Keep spatter and grinding dust out of the gap under a turntable, round its rear half.

- The turntable is 25 mm thick. Its rear edge runs in straight facets through these points (mm from the turning axis): (790, 0), (790, 170), (660, 520), (460, 790), (230, 900), (-230, 900), (-460, 790), (-590, 560), (-670, 320), (-700, 0). Corners are rounded to 4 mm.
- A fixed disc, 1640 mm in diameter and centred on the turning axis, lies 95 mm below the turntable's top and must not be touched as the table turns.
- M6 threads are in the middle of the first, third, fifth, seventh and ninth facets, 12.5 mm below the top.
- A similar guard covers the front half. It stops 5 mm short of the points where the halves join, (790, 0) and (-700, 0).
- It must come off for access to the gear. No load but a knock. 20 a year.

One strip of 2 mm galvanised sheet follows all nine facets, with eight folds of 11 to 35 degrees. Zinc protects it without paint, and at 20 a year a press brake needs no special tool.

The strip is 90 mm high and flush with the turntable's top, so it ends 5 mm above the fixed disc. That closes most of the gap and still clears the disc as the table turns. The middle facets lie up to 109 mm outside the disc's rim. There the gap stays open from below, but what falls outside the strip drops past the rim.

Folds have a 2 mm inside radius. The table's corners are rounded to 4 mm, so they don't hold the sheet off its facets. Five M6 screws pass through 8 mm holes; the play takes up small errors that add up over the folds. Each end runs right to the half's end, because the front guard stops 5 mm short of it. This leaves an upright slot of about 5 mm at each joint, like the gap over the disc. If this strip stopped 5 mm short as well, the slot would be about 10 mm, through which spatter can reach the gear.

The model, in CadQuery:

```python
"""Rear skirt. The z axis is the turning axis; z = 0 lies 705 mm below the turntable's top."""

import cadquery as cq

RESIN = 2.5
BOX_TOP = 585
DISC_T = 25
DISC_TOP = BOX_TOP + DISC_T
RING_H = 56
RING_STEP = 9
RING_Z = DISC_TOP + RESIN
TABLE_Z, TABLE_T = RING_Z + RING_H + RING_STEP + RESIN, 25
TABLE_TOP = TABLE_Z + TABLE_T
TABLE_REAR = [(-700, 0), (-670, 320), (-590, 560), (-460, 790), (-230, 900), (230, 900), (460, 790), (660, 520), (790, 170), (790, 0)]
SKIRT_T, SKIRT_H = 2, 90
UP = cq.Vector(0, 0, 1)


def strip(path, thickness):
    """The two sides of a bent sheet that lies to the right of a path, with sharp bends."""
    ways = [(b - a).normalized() for a, b in zip(path, path[1:])]
    far = []
    for k, p in enumerate(path):
        before, after = ways[max(k - 1, 0)], ways[min(k, len(ways) - 1)]
        far.append(p + (before + after).cross(UP) * (thickness / (1 + before.dot(after))))
    return path, far


def upright_at(points):
    """Picks the upright edges that pass through points of the section."""
    return lambda e: any(
        (cq.Vector(e.Center().x, e.Center().y, 0) - p).Length < 0.1 for p in points
    )


path = [cq.Vector(x, y, 0) for x, y in TABLE_REAR[::-1]]
near, far = strip(path, SKIRT_T)

# runs to the half's ends; the front skirt stops 5 short of them
result = (
    cq.Workplane("XY", origin=(0, 0, TABLE_TOP - SKIRT_H))
    .polyline([(p.x, p.y) for p in near + far[::-1]])
    .close()
    .extrude(SKIRT_H)
)
# the radius inside the bends is the sheet's thickness
result = result.edges("|Z").filter(upright_at(near[1:-1])).fillet(SKIRT_T)
result = result.edges("|Z").filter(upright_at(far[1:-1])).fillet(2 * SKIRT_T)

# The middle of every second facet, looking outward.
for a, b in list(zip(path, path[1:]))[::2]:
    middle = (a + b) * 0.5 + UP * (TABLE_Z + TABLE_T / 2)
    screw = (
        cq.Workplane(cq.Plane(origin=middle, xDir=UP, normal=(b - a).cross(UP)))
        .workplane(offset=-1)
        .circle(8 / 2)
        .extrude(SKIRT_T + 2)
    )
    result = result.cut(screw)
```
